Wherever two 90 × 90 mm slotted aluminium beams meet square in a robot's floor stand, a corner bracket has to hold them. Each beam face has two slots, 22.5 mm either side of its middle, holding M8 nuts 22.5 and 67.5 mm from the corner. The worst place is the foot of a leg, where the robot's reach puts a moment of 330 N m on the joint, shared with a second bracket on the leg's far side. The bracket should not stand out beyond the beams' 90 mm width. The stand is used indoors, and takes 2,700 brackets a year.

If the leg tips about its far edge, the screws on the other side are 90 + 45 = 135 mm away and share 330 / 0.135 = 2.4 kN, about 0.6 kN each over four. A bare angle would bend at its root, so two webs, about 4.5 thick, tie the 6 mm flanges together along both sides.

At 2,700 a year a die pays, and A380 fills such walls well. The bracket is cast standing on its corner, with the die opening along the diagonal. Both flanges then slope at 45° and release by themselves; only the webs need draft, 1.5° inside and out. The pocket's edges have a 2 mm radius.

The eight 9 mm holes lie at 45° to the die's opening, so they are drilled afterwards instead of cored. At its widest the casting measures 89.5, which keeps it inside the beams' faces.

CAD program (CadQuery, mm):

```python
"""Gusset."""

import math
import cadquery as cq

X, Z = cq.Vector(1, 0, 0), cq.Vector(0, 0, 1)
CLEARANCE = {3: 3.4, 4: 4.5, 5: 5.5, 6: 6.6, 8: 9}
GRID = 45
HALF = GRID / 2
PLATE = 6  # the frame's plates and gussets are this thick under their screws
GUSSET_WEB, GUSSET_DRAFT, GUSSET_ROOT, GUSSET_INSET = 4.5, 1.5, 2, 0.25

GUSSET_LEGS = ((X + Z).normalized(), (Z - X).normalized())  # a gusset stands on its corner, as it is cast


def gusset_holes(leg, other, cells):
    plane = cq.Plane(origin=leg * (cells * HALF), xDir=leg, normal=other)
    return (
        cq.Workplane(plane)
        .rarray(GRID, GRID, cells, cells)
        .circle(CLEARANCE[8] / 2)
        .extrude(2 * PLATE, both=True)
    )


def gusset_top(cells):
    return (cells * GRID + PLATE) * math.sqrt(0.5)


def gusset_blank(cells):
    """Two flanges at a right angle between two webs, as cast."""
    reach, top = cells * GRID * math.sqrt(0.5), gusset_top(cells)
    lip, floor = 2 * reach - top, PLATE * math.sqrt(2)
    lean = math.tan(math.radians(GUSSET_DRAFT))
    width = cells * HALF - GUSSET_INSET
    inside = width - GUSSET_WEB

    pocket_section = (
        cq.Workplane("YZ")
        .polyline([
            (lean * top - inside, 0),
            (inside - lean * top, 0),
            (inside + lean * 5, top + 5),
            (-inside - lean * 5, top + 5),
        ])
        .close()
        .extrude(2 * reach, both=True)
    )
    pocket = (
        cq.Workplane("XZ")
        .polyline([(0, floor), (lip + 5, top + 5), (-lip - 5, top + 5)])
        .close()
        .extrude(width, both=True)
        .intersect(pocket_section)
        .edges("not >Z")
        .fillet(GUSSET_ROOT)
    )

    side = [(width - lean * reach, 0), (width, reach), (width - lean * (top - reach), top)]
    gusset_section = (
        cq.Workplane("YZ")
        .polyline([*side, *[(-y, z) for y, z in side[::-1]]])
        .close()
        .extrude(2 * reach, both=True)
    )
    return (
        cq.Workplane("XZ")
        .polyline([(0, 0), (reach, reach), (lip, top), (-lip, top), (-reach, reach)])
        .close()
        .extrude(width, both=True)
        .intersect(gusset_section)
        .cut(pocket)
    )


cells = 2

bracket = gusset_blank(cells)
for leg, other in (GUSSET_LEGS, GUSSET_LEGS[::-1]):
    bracket = bracket.cut(gusset_holes(leg, other, cells))

result = bracket
```
